Needed: 4,000 supports a year, two to a panelboard, that each hold one corner of a 2.7 kg steel cover and, at a lower level, one corner of an insulating panel, above live feeder terminals. From the cover's M6 screw, with heights from the mounting pan, the cover seats 185.8 mm up at (0, 0) and the panel 164.3 mm up with its M6 screw at (-34, 0) and its edge at x = -21.5, while the pan is tapped M6 at (49, ±10). Cables pass beneath up to 107 mm high, a bare neutral plate reaches x = 1.8 and a bare terminal block stands at y = -45.5, both needing 25.4 mm of air to this earthed part; the second support is used turned half round, and all screws are driven from the front in a dry indoor cabinet.

Cables and live copper fill the space under both seats, so the support has to stand to one side and reach over them. A single web rises at x = 32.3 to 35 mm, which leaves 30.5 mm of air to the neutral plate. From its top the sheet runs inward under the cover, steps down 21.5 mm and ends in a nose under the panel. The step stands 3.5 mm clear of the panel's edge.

The nose overhangs the web's outer face by 81 mm with nothing below it. I therefore use 2.66 mm galvanised sheet; 1.9 mm would bend (2.66/1.9)³ = 2.7 times as far. It is laser-cut and takes four bends.

The foot points outward, so its two screws are not hidden under the top. Each seat has an M6 clinch nut. A width of 40 mm would leave 45.5 - 20 = 25.5 mm to the terminal block, but only with the foot centred on its screws. Their 7 mm holes let it shift by 0.5 mm, which would cut the air to 25.0 mm, 0.4 mm short of the need. The part is therefore 36 mm wide; that leaves 45.5 - 18 = 27.5 mm, and 27.0 mm when shifted. The part is symmetrical about its length, so one design serves both corners.

The part in CadQuery (millimetres):

```python
"""Cover bracket. Its top seats the lug cover, and the step below it the safety panel."""

import cadquery as cq

GA16 = 1.52
GA12 = 2.66
M6_CLEAR = 7
CLINCH_M6_HOLE = 8.7
CORNER_R = 3
DEAD_Z = 208
DEAD_SEAT = DEAD_Z - GA16
PAN_Z = 18
PAN_TOP = PAN_Z + GA12
SAFETY_Z = 185
SAFETY_INSET = 34
# The width keeps an inch of air to the terminal block, even with the foot shifted in its holes
COVER_BRACKET_W, COVER_NOSE_X, COVER_STEP_X, COVER_WEB_X, COVER_FOOT_L = 36, -46, -18, 35, 25
COVER_FOOT_SCREWS = [(49, -10), (49, 10)]

top, low, y = DEAD_SEAT - PAN_TOP, SAFETY_Z - PAN_TOP, COVER_BRACKET_W / 2
inner, outer = GA12, 2 * GA12  # bend radii

bracket = (
    cq.Workplane("XZ")
    # Upper face of the sheet, from foot to nose
    .moveTo(COVER_WEB_X + COVER_FOOT_L, GA12)
    .hLineTo(COVER_WEB_X + inner)
    .tangentArcPoint((-inner, inner))
    .vLineTo(top - outer)
    .tangentArcPoint((-outer, outer))
    .hLineTo(COVER_STEP_X + outer)
    .tangentArcPoint((-outer, -outer))
    .vLineTo(low + inner)
    .tangentArcPoint((-inner, -inner))
    .hLineTo(COVER_NOSE_X)
    .vLineTo(low - GA12)
    # Lower face, back to the foot
    .hLineTo(COVER_STEP_X + GA12 - outer)
    .tangentArcPoint((outer, outer))
    .vLineTo(top - GA12 - inner)
    .tangentArcPoint((inner, inner))
    .hLineTo(COVER_WEB_X - GA12 - inner)
    .tangentArcPoint((inner, -inner))
    .vLineTo(outer)
    .tangentArcPoint((outer, -outer))
    .hLineTo(COVER_WEB_X + COVER_FOOT_L)
    .close()
    .extrude(y, both=True)
    .edges("|Z")
    .edges("<X")
    .fillet(CORNER_R)
)

foot_holes = cq.Workplane("XY").pushPoints(COVER_FOOT_SCREWS).circle(M6_CLEAR / 2).extrude(GA12)
clinch_holes = (
    cq.Workplane("XY", origin=(0, 0, low - GA12))
    .pushPoints([(0, 0), (-SAFETY_INSET, 0)])
    .circle(CLINCH_M6_HOLE / 2)
    .extrude(top - low + GA12)
)

result = bracket.cut(foot_holes).cut(clinch_holes)
```
